The elbow servo of a desktop robot arm swings the forearm through this piece. Datum: the elbow axis and the piece's inner face, with x along the forearm.

- The servo's horn: 21 mm across, its face 1.5 mm past the datum face. It has four holes for 2.6 mm tapping screws on a 15 mm circle, the first turned 35° anticlockwise from x as seen from the servo.
- A centre screw with a 5.6 mm head must seat on the horn, and be reachable from outside.
- The forearm's wooden block lies against the inner face. It is 22.5 mm high and ends at x = 60. Its rear end slants from x = 31 at the upper edge to 40 at the lower.
- Four 2.2 mm screws go into that block, at x = 42.5 and 52.5 on the centreline, and at x = 47.5, 6.5 mm above and below it.
- The jig has three 2 mm pins, at x = 14, 13 mm above the centreline, and at x = 40, 7.5 mm above and below it.
- Stall torque is 0.54 N m, all of it through this piece.
- Dry room. One needed.

All the elbow's torque enters at the horn and leaves at the block, so the piece is a disc with a broad tongue, routed from 6 mm MDF.

The disc is 45 mm across. A pocket of 21.4 mm, 1.5 mm deep, centres the horn and leaves 4.5 mm of board under the screws. At stall each of the four carries 0.54 / (4 × 0.0075) = 18 N, or 18 / (2.6 × 4.5) = 1.5 MPa on the board. The centre hole is 6.2 mm, so the screw's head passes through and clamps the horn, not the wood.

The tongue is as high as the block, 22.5 mm, and ends with it at x = 60, which gives the glue the whole face; the screws pass through 2.4 mm holes. Behind the block the tongue bends with 540 / 506 = 1.1 MPa. Fillets of 3.2 mm ease it into the disc. Three 2 mm holes take jig pins.

The part in FreeCAD (millimetres):

```python
"""Horn disc. Drawn with its outer face at z = 0; the brief's datum, the inner face, is at z = 6, and y points up."""

import math
import FreeCAD as App
import Part
from FreeCAD import Vector

BOARD = 6
CORNER = 1.6  # inside corners take a 3 mm router bit
LEAD_IN = 0.4
CLEAR_TAPPING = 2.8
HORN_D = 21
HORN_CIRCLE = 15
HORN_SEAT_D = HORN_D + 0.4
HORN_SEAT = 1.5
CENTRE_HOLE = 6.2  # passes the centre screw's head, which seats on the horn and clamps no board
DISC_D = 45
BLOCK_W = 22.5
BLOCK_FRONT = 60
BLOCK_SCREWS_AT = 47.5
BLOCK_DIAMOND = (5, 6.5)
BLOCK_CLEAR = 2.4
JIG_HOLE, JIG_HOLES = 2, [(14, 13), (40, 7.5), (40, -7.5)]
ELBOW_HORN_TURN = 35


def ring(d, count, turn=0):
    return [(d / 2 * math.cos(a), d / 2 * math.sin(a)) for a in (math.radians(turn + 360 * k / count) for k in range(count))]


def rim(part, d, z):
    return [e for e in part.Edges if isinstance(e.Curve, Part.Circle) and abs(2 * e.Curve.Radius - d) < 1e-4 and abs(e.Curve.Center.z - z) < 1e-4]


def holes(d, points):
    return [Part.makeCylinder(d / 2, BOARD, Vector(x, y, 0)) for x, y in points]


BLOCK_SCREWS = [(BLOCK_SCREWS_AT + i * BLOCK_DIAMOND[0], k * BLOCK_DIAMOND[1]) for i, k in ((-1, 0), (0, -1), (1, 0), (0, 1))]


def disc_blank():
    disc = Part.makeCylinder(DISC_D / 2, BOARD)
    block = Part.makeBox(BLOCK_FRONT, BLOCK_W, BOARD, Vector(0, -BLOCK_W / 2, 0))
    blank = disc.fuse(block).removeSplitter()
    # the upright edges where the block meets the disc
    corner_x = math.sqrt((DISC_D / 2) ** 2 - (BLOCK_W / 2) ** 2)
    corners = [
        e for e in blank.Edges
        if abs(e.CenterOfMass.x - corner_x) < 1e-3 and abs(e.CenterOfMass.z - BOARD / 2) < 1e-3
    ]
    blank = blank.makeFillet(2 * CORNER, corners)
    return blank.cut(holes(BLOCK_CLEAR, BLOCK_SCREWS) + holes(JIG_HOLE, JIG_HOLES))


blank = disc_blank()
seat = HORN_SEAT
turn = ELBOW_HORN_TURN

plate = blank.cut(Part.makeCylinder(HORN_SEAT_D / 2, seat, Vector(0, 0, BOARD - seat)))
plate = plate.cut(holes(CENTRE_HOLE, [(0, 0)]) + holes(CLEAR_TAPPING, ring(HORN_CIRCLE, 4, turn)))
plate = plate.removeSplitter()
plate = plate.makeChamfer(LEAD_IN, rim(plate, HORN_SEAT_D, BOARD))

result = plate
Part.show(result)
```
